- Job: keeps a vacuum robot's bin airtight under its snap-on lid, at 3,000 Pa.
- Place: between the bin's rim and the lid, which stay 1 mm apart when shut. It is glued to the lid, and passes over the hooks' tips on its way there.
- Bin, outside: 150.6 wide, straight rear side, front arc R151 about a point 50.3 behind that side, corners R3. The rim is 1.5 wide.
- Lid's hooks: two on each side, 42.7 and 69.7 ahead of the rear side. They are 10 long and reach 2.3 inward from the bin's outside; the lid has a slot over each, up to 3 inward. There the rim steps inward and runs from 1.6 to 4.4.
- The lid's centring lip starts 1.7 inward; it is interrupted at the hooks.
- Fine dust, opened every few days.
- Quantity: 200,000 a year.

The gap is shallow and the rim narrow, so a soft flat ring is enough. Foam sheet cut on a steel-rule die costs little and needs no mould.

The sheet is 1.5 mm thick and closes to 1 mm, a third of its height. That takes up small waves in two plastic parts without a hard push on the hooks.

The band is 1.65 mm wide. It covers the rim and ends just outside the lid's centring lip. At each hook it steps inward: the notch is 11.4 mm long and 2.6 mm deep, which clears the hook by 0.3 mm. The band widens to 1.8 mm there and stays on the rim. The seal therefore runs inside all four hooks, with 1.4 mm of foam inward of the lid's slots.

The model, in build123d:

```python
"""Lid gasket.

The origin is the centre of the bin's front arc, 50.3 behind the bin's rear side. y points to the front,
and z down from the lid's face (z = 0) to the rim, so the right side is at -x.
"""

from build123d import *

SIDES = (-1, 1)  # right, left
DRAFT = 0.6
BODY_R = 175
WELL_HALF = 76.3
WELL_REAR = 49.3
WELL_R = 152
BIN_WALL = 1.5
BIN_GAP = 1
BIN_HOOK_Y = (93, 120)
BIN_SEAL = (1.5, 1)  # foam between lid and rim: free, squeezed


def rect(x0, x1, y0, y1, r=0):
    with BuildSketch() as sketch:
        with Locations(((x0 + x1) / 2, (y0 + y1) / 2)):
            Rectangle(abs(x1 - x0), abs(y1 - y0))
        if r:
            fillet(sketch.vertices(), r)
    return sketch.sketch


def oblong(length, width, r=0, at=(0, 0), turn=0):
    return Pos(*at) * Rot(0, 0, turn) * rect(-length / 2, length / 2, -width / 2, width / 2, r)


def disc(r, *centres):
    with BuildSketch() as sketch:
        with Locations(*[tuple(c[:2]) for c in centres or [(0, 0)]]):
            Circle(r)
    return sketch.sketch


def prism(sketch, z0, z1, draft=DRAFT, end=0):
    """The sketch, drawn at z0 and extruded to z1; it narrows by the draft, and end is the radius of its far edge."""
    solids = []
    for face in sketch.faces():
        solid = extrude(face if face.normal_at().Z > 0 else -face, abs(z1 - z0), taper=draft, mode=Mode.PRIVATE).solid()
        if end:
            solid = solid.fillet(end, solid.edges().group_by(Axis.Z)[-1])
        solids.append(Pos(0, 0, z0) * (solid if z1 > z0 else solid.mirror(Plane.XY)))
    return solids


def pad(sketch, z0, z1, draft=DRAFT, on=Plane.XY, mode=Mode.ADD, end=0):
    add([on * solid for solid in prism(sketch, z0, z1, draft, end)], mode=mode)


def well_outline(grow=0):
    """The bin well from above."""
    outline = disc(WELL_R + grow) & rect(-WELL_HALF - grow, WELL_HALF + grow, WELL_REAR - grow, BODY_R)
    with BuildSketch() as sketch:
        add(outline)
        fillet(sketch.vertices(), 4 + grow)
    return sketch.sketch


def bin_notches(depth, length):
    """Where the lid's hooks pass the rim."""
    return [oblong(2 * depth, length, 0, (s * (WELL_HALF - BIN_GAP), y)) for s in SIDES for y in BIN_HOOK_Y]


outline = well_outline(-BIN_GAP) - bin_notches(2.6, 11.4)
hole = well_outline(-BIN_GAP - BIN_WALL - 0.15) - bin_notches(4.4, 15)
thickness = BIN_SEAL[0]

with BuildPart() as foam:
    pad(outline - hole, 0, thickness, 0)

result = foam.part
```
